With this the user clamps a caravan window's stay at the angle wanted, often with wet fingers.

Measured from the stay's axis:
- it drives an M5 × 12 hexagon bolt to ISO 4017, head 8 mm across flats and 3.5 mm high, the underside of the head at 18.5 mm when tight;
- the boss in which the bolt runs is 13.5 mm in diameter and ends at 14 mm, and must never be touched;
- the window pane is 30 mm to one side, and a blind needs everything within 20 mm of the bolt's axis on the other.

Torque: 1 N m by thumb and finger, both ways. Half a turn frees the stay. The bolt mustn't turn or pull out of the part. Sun through the window, −20 to 60 °C. 10,000 a year.

At 24 mm diameter, 1 N m takes 1,000 / 24 = 42 N from thumb and finger, which a hand can do. It leaves 18 mm to the pane for the fingers. Six shallow flutes, 1 mm deep, give grip when wet.

I mould PA6-GF30 round the bolt's head. The hexagon carries the torque, and nylon closed over and under the head keeps the bolt in. For that the 8 mm thick grip has a neck of 14 mm diameter reaching 3 mm down the shank. The neck ends at 15.5 mm, so 1.5 mm stays free to the boss when tight.

Solid nylon round the steel would sink and cool slowly. A ring-shaped hollow from the back, between neck and rim, leaves a 2.2 mm web and keeps the walls closer to each other.

CAD program (OpenSCAD, mm):

```openscad
// Knob. z = 0 is the underside of the bolt's head, 18.5 mm from the stay's axis when tight; z points away from the stay.

$fn = 96;

DRAFT = 1;
WALL = 2.2;
BOLT_D = 5;
BOLT_L = 12;
HEX_AF = 8;
HEAD_H = 3.5;
KNOB_D = 24;
KNOB_H = 8;
KNOB_NECK_D = 14;
KNOB_NECK_L = 3;
FLUTES = 6;
FLUTE_R = 9;
FLUTE_DEEP = 1;

BOLT_CHAMFER = 0.6;
GRIP_FILLET = 2;  // between flutes and rim
TOP_FILLET = 1.2;
ARC_STEPS = 12;
FILLET_STEPS = 16;
eps = 0.01;

module knob_bolt() {
    linear_extrude(HEAD_H)
        circle(d = HEX_AF / cos(30), $fn = 6);
    rotate_extrude()
        polygon([
            [0, -BOLT_L],
            [BOLT_D / 2 - BOLT_CHAMFER, -BOLT_L],
            [BOLT_D / 2, -BOLT_L + BOLT_CHAMFER],
            [BOLT_D / 2, eps],
            [0, eps]
        ]);
}

// centres of the flutes and of the fillets beside them
flute_pos = KNOB_D / 2 + FLUTE_R - FLUTE_DEEP;
fillet_pos = KNOB_D / 2 - GRIP_FILLET;
flute_reach = FLUTE_R + GRIP_FILLET;
pitch = 360 / FLUTES;

// angles from the flute's axis to the fillet's centre, seen from the knob's and the flute's centre
fillet_a = acos((pow(flute_pos, 2) + pow(fillet_pos, 2) - pow(flute_reach, 2))
    / (2 * flute_pos * fillet_pos));
flute_a = acos((pow(flute_pos, 2) + pow(flute_reach, 2) - pow(fillet_pos, 2))
    / (2 * flute_pos * flute_reach));

function polar(r, a) = r * [cos(a), sin(a)];

// arc without its last point, which starts the next arc
function arc(centre, r, from, to) = [
    for (i = [0 : ARC_STEPS - 1])
        centre + polar(r, from + (to - from) * i / ARC_STEPS)
];

// outline of the grip, moved inwards by inset
function grip(inset) = [
    for (k = [0 : FLUTES - 1])
        let (a = k * pitch, b = a + pitch)
        each concat(
            arc(polar(flute_pos, a), FLUTE_R + inset,
                a + 180 + flute_a, a + 180 - flute_a),
            arc(polar(fillet_pos, a + fillet_a), GRIP_FILLET - inset,
                a - flute_a, a + fillet_a),
            arc([0, 0], KNOB_D / 2 - inset,
                a + fillet_a, b - fillet_a),
            arc(polar(fillet_pos, b - fillet_a), GRIP_FILLET - inset,
                b - fillet_a, b + flute_a)
        )
];

module knob() {
    taper = 2 * DRAFT;
    fillet_z = KNOB_H - TOP_FILLET;
    fillet_inset = fillet_z * tan(taper) + TOP_FILLET / cos(taper);

    // [inset, z] up the drafted side and over the top fillet
    side = concat(
        [[0, 0]],
        [for (i = [0 : FILLET_STEPS])
            let (a = taper + (90 - taper) * i / FILLET_STEPS)
            [fillet_inset - TOP_FILLET * cos(a), fillet_z + TOP_FILLET * sin(a)]]
    );
    n = len(grip(0));
    top = len(side) - 1;

    polyhedron(
        points = [for (s = side) for (p = grip(s[0])) [p[0], p[1], s[1]]],
        faces = concat(
            [[for (i = [0 : n - 1]) i]],
            [for (j = [0 : top - 1]) for (i = [0 : n - 1])
                let (next = (i + 1) % n)
                [j * n + i, (j + 1) * n + i, (j + 1) * n + next, j * n + next]],
            [[for (i = [n - 1 : -1 : 0]) top * n + i]]
        ),
        convexity = 6
    );
}

// cored rim
core_h = KNOB_H - WALL;
core_in = KNOB_NECK_D / 2;
core_draft = core_h * tan(2 * DRAFT);

module core() {
    rotate_extrude()
        polygon([
            [core_in, -eps],
            [core_in + 2, -eps],
            [core_in + 2, 0],
            [core_in + 2 - core_draft, core_h],
            [core_in + core_draft, core_h],
            [core_in, 0]
        ]);
}

module neck() {
    rotate_extrude()
        polygon([
            [0, -KNOB_NECK_L],
            [KNOB_NECK_D / 2 - 0.2, -KNOB_NECK_L],
            [KNOB_NECK_D / 2, 0],
            [KNOB_NECK_D / 2 - eps, eps],
            [0, eps]
        ]);
}

difference() {
    union() {
        difference() {
            knob();
            core();
        }
        neck();
    }
    knob_bolt();
}
```
